To open a vacuum valve for service, the user slackens two M8 x 40 screws and swings them aside, each on a link that this brief asks for. With the pivot pin as datum, the pin is 8 mm thick and the underside of the screw's head lies 65 mm away; the link turns in a channel 16.4 mm wide whose floor is 9 mm from the pin's centre. Each screw is tightened to 14 Nm, about 8.7 kN of pull, in room air at up to 120 °C, and 3,000 links are needed a year.

I start from 16 mm square C45 bar, which fits the 16.4 mm channel with 0.2 mm each side and needs no work on its flanks. The bar is sawn, its shank turned to 15.5 mm, its end rounded, then drilled, tapped and blackened against rust.

The end is rounded to 8 mm about the pin, so it turns over the channel floor with 1 mm to spare. The 8.1 mm bore leaves 3.95 mm on each side. At 8.7 kN that is 8,700 / (2 x 3.95 x 16) = 69 MPa, low for this steel.

The link is 37 mm long from the pin. The screw's tip reaches to 25 mm, so 12 mm of thread is engaged, one and a half diameters. The hole is 19 mm deep, which leaves 7 mm beyond the tip for the tap's run-out and for tightening.

CAD program (build123d, mm):

```python
"""Swing eye. Pivot on the origin, the screw along X."""

from build123d import *

EYE, EYE_SHANK, EYE_SQUARE, EYE_L, EYE_HOLE = 16, 15.5, 17, 37, 19
EYE_BORE = 8.1
SWING_D = 8

with BuildPart() as eye:
    with BuildSketch():
        Circle(EYE / 2)
        Rectangle(EYE_SQUARE, EYE, align=(Align.MIN, Align.CENTER))
        Circle(EYE_BORE / 2, mode=Mode.SUBTRACT)
    extrude(amount=EYE / 2, both=True)
    with BuildSketch(Plane.YZ.offset(EYE_SQUARE)):
        Circle(EYE_SHANK / 2)
    extrude(amount=EYE_L - EYE_SQUARE)
    with Locations(Plane.YZ.offset(EYE_L)):
        Hole(SWING_D / 2, EYE_HOLE)

result = eye.part
```
